Where a robot's forearm meets its wrist, a window in the side gives access to two motor plugs. It needs a cover that continues the shape of the wrist's own cover, which ends 14 mm high at the joint. Measured back from the joint and up from the forearm's axis, the window runs from 11 to 44 mm and 24.5 mm up and down, in a flat milled seat. M3 threads are at (7, −26) and (55, 15). The forearm's side is 90 mm high there, but the seat is flat only to about 30 mm up and down and 60 mm back; beyond that the side curves away. Nothing loads the cover beyond a knock or a hand, but coolant mist and swarf reach it, and fitters take it off to unplug a motor. The shop builds 300 robots a year, with one such cover on this side.

The shape is a small wedge with a curved outline, needed 300 times a year. An injection mould wouldn't pay for itself, so it is laser-sintered in PA12, which is tough and stands coolant, and painted.

The fairing starts 0.5 mm from the joint at just under 14 mm high, in line with the wrist's cover. It falls towards the rear by 10 mm in 72, and the edge is rounded 2.5 mm so that it doesn't catch a hand. It is about 78 mm long and 81 mm high, which stays inside the forearm's outline and laps the window all round. One lower corner is a wide curve of 66 mm radius. The cover overhangs its flat seat: a flat underside would stand off the curving side by up to about 12 mm at the upper edge, 7 mm at the lower and 5 mm at the rear, where swarf would lodge and a hand could catch. So a skirt under its rim, 2 mm thick, follows the forearm's side, 1.5 mm off it at the least: that side is left as cast and may stand 1 mm proud, and a skirt that touched it would hold the cover off its seat. The skirt is cut off flat 6 mm below the seat, as its edge would get too thin further down; at that upper corner the gap grows to about 2.3 mm. A bead of silicone sealant fills the gap. It is cut to take the cover off, and laid anew afterwards.

Both M3 heads are sunk in 6.5 mm holes onto a 2 mm floor. At the rear screw the wedge is still 6.4 mm thick, so the head lies below the surface. Over the window a recess 3 mm deep takes out material. The cover is bedded on flange sealant, which keeps mist and swarf from the plugs and is renewed whenever the cover has been off.

CAD program (build123d, mm):

```python
"""Far fairing. The joint is at x = -512, and x runs to the rear; z points out from the seat, whose face is z = 0.
The other side's cover is built first, with y up from the forearm's axis, and then mirrored, so that y points down in the result."""

import functools
import math
from typing import NamedTuple
from build123d import *

CUT = Mode.SUBTRACT
CLEAR = {3: 3.4, 4: 4.5, 5: 5.5, 6: 6.6, 8: 9, 10: 11, 12: 13.5, 16: 18}


class Holes(NamedTuple):
    """Like holes. Each place lies on the face where the screw bears or enters, with z out of the metal."""
    places: list
    d: float
    depth: float
    kind: str = "clear"  # clear (drilled through), blind, tap, tap through, ream
    seat: tuple = ()  # counterbore or spot face: diameter, height above the place
    pointed: bool = False  # it ends in the drill's cone


def spots(face, points):
    return [face * Pos(*p) for p in points]


def grid(x, y):
    return [(x, y), (-x, y), (-x, -y), (x, -y)]


def oblong(w, h, r, x=0, y=0):
    return [(x + a, y + b, r) for a, b in grid(w / 2 - r, h / 2 - r)]


def up(z):
    return Pos(0, 0, z)


SEAM_X = -512
NOSE_T = 11
WINDOW = oblong(33, 49, 5.5, SEAM_X + NOSE_T + 16.5)
FAIRING = [(SEAM_X + 4.5, -36, 4), (-506, 28, 66), (-440, 19, 6), (SEAM_X + 4.5, 37, 4)]
FAIRING_H, FAIRING_SCREWS = (14, 4), [(-505, -26), (-457, 15)]
FAIRING_HOLES = Holes(spots(up(2), FAIRING_SCREWS), CLEAR[3], 2, seat=(6.5, 14))
SKIRT_T, SKIRT_H, SKIRT_GAP = 2, 6, 1.5  # the skirt under the rim: thickness, how far it reaches below the seat, room to the forearm's side, which may stand 1 mm proud
HALF, DRAFT = 47, 2  # from the forearm's axis to the seat; the casting's draft in degrees
FOREARM_SIDE = [(-516, -45, 44.7, 50, 4.94), (-495, -45, 43, 50, 4.6), (-474, -45.4, 41.2, 48.9, 4.05), (-453, -46, 39.9, 46.8, 3.57), (-432, -46.4, 39.4, 44, 3.27)]  # as cast: x, y from, to, height above the axis, fullness (2 an ellipse, 6 nearly square)


def outline(rounds, inset=0.0):
    """A closed line that runs anticlockwise round circles (x, y, radius), like a belt; a negative radius is a hollow corner."""
    rounds = [(x, y, r - inset) for x, y, r in rounds]
    ways = [math.atan2(b[1] - a[1], b[0] - a[0]) - math.acos((a[2] - b[2]) / math.dist(a[:2], b[:2])) for a, b in zip(rounds, rounds[1:] + rounds[:1])]
    on = lambda c, way: (c[0] + c[2] * math.cos(way), c[1] + c[2] * math.sin(way), 0)
    edges = []
    for k, c in enumerate(rounds):
        come, go = ways[k - 1], ways[k]
        turn = (go - come) % math.tau if c[2] > 0 else -((come - go) % math.tau)
        edges += [Edge.make_three_point_arc(on(c, come), on(c, come + turn / 2), on(c, go)), Edge.make_line(on(c, go), on(rounds[(k + 1) % len(rounds)], go))]
    return Wire(edges)


def prism(rounds, low, high, plane=Plane.XY, inset=0.0):
    return plane * Solid.extrude(Face(outline(rounds, inset)).moved(up(low)), (0, 0, high - low))


def sliced(solid, plane, radius):
    """What lies behind the plane, with the cut edge rounded."""
    solid = solid.split(plane, Keep.BOTTOM)
    return solid.fillet(radius, [e for e in solid.edges() if all(abs(plane.to_local_coords(e @ t).Z) < 1e-3 for t in (0, 0.5, 1))])


def rod(d, low, high, at=Location()):
    return Solid.make_cylinder(d / 2, high - low).moved(at * up(low))


def turned(points, at=Location()):
    """A half section (radius, z) turned about z."""
    return Solid.revolve(Face(Wire.make_polygon([(r, 0, z) for r, z in points])), 360, Axis.Z).moved(at)


def drill(*groups):
    """Cuts the holes from the piece that is being built."""
    for holes in groups:
        past = 2 * (holes.kind in ("clear", "tap through"))
        tools = [rod(holes.d, -holes.depth - past, 1.5, p) for p in holes.places]
        if holes.pointed:
            tools = [turned([(0, -holes.depth - 0.3 * holes.d), (holes.d / 2, -holes.depth), (holes.d / 2, 1.5), (0, 1.5)], p) for p in holes.places]
        if holes.seat:
            tools = [turned([(0, -holes.depth - past), (holes.d / 2, -holes.depth - past), (holes.d / 2, 0), (holes.seat[0] / 2, 0), (holes.seat[0] / 2, holes.seat[1]), (0, holes.seat[1])], p) for p in holes.places]
        add(tools, mode=CUT)


def forearm_side():
    """The forearm's side as cast, larger by the skirt's gap, up to the level of the seat."""
    sections = []
    for x, y0, y1, half, n in FOREARM_SIDE:
        wide, high, points = (y1 - y0) / 2 + SKIRT_GAP, half + SKIRT_GAP, []
        for k in range(21):
            c, s = math.cos(k * math.pi / 20), math.sin(k * math.pi / 20)
            r = (abs(c) ** n + s ** n) ** (-1 / n)
            points.append((x, (y0 + y1) / 2 + (wide - high * r * s * math.tan(math.radians(DRAFT))) * r * c, high * r * s - HALF))
        sections.append(Wire([Edge.make_spline(points, parameters=list(range(21))), Edge.make_line(points[-1], points[0])]))
    return Solid.make_loft(sections).split(Plane.XY, Keep.BOTTOM)


@functools.cache
def make_near_fairing():
    high, low = FAIRING_H
    slope = Plane((SEAM_X, 0, high), z_dir=(high - low, 0, FAIRING[2][0] - SEAM_X))
    with BuildPart() as fairing:
        add(sliced(prism(FAIRING, -SKIRT_H, high + 1), slope, 2.5))
        add([prism(FAIRING, -SKIRT_H - 1, 0, inset=SKIRT_T), forearm_side()], mode=CUT)  # leaves the skirt
        add(prism(WINDOW, -1, 3, inset=2), mode=CUT)
        drill(FAIRING_HOLES)
    return fairing.part


with BuildPart() as fairing:
    add(make_near_fairing().mirror(Plane.XZ))

result = fairing.part
```
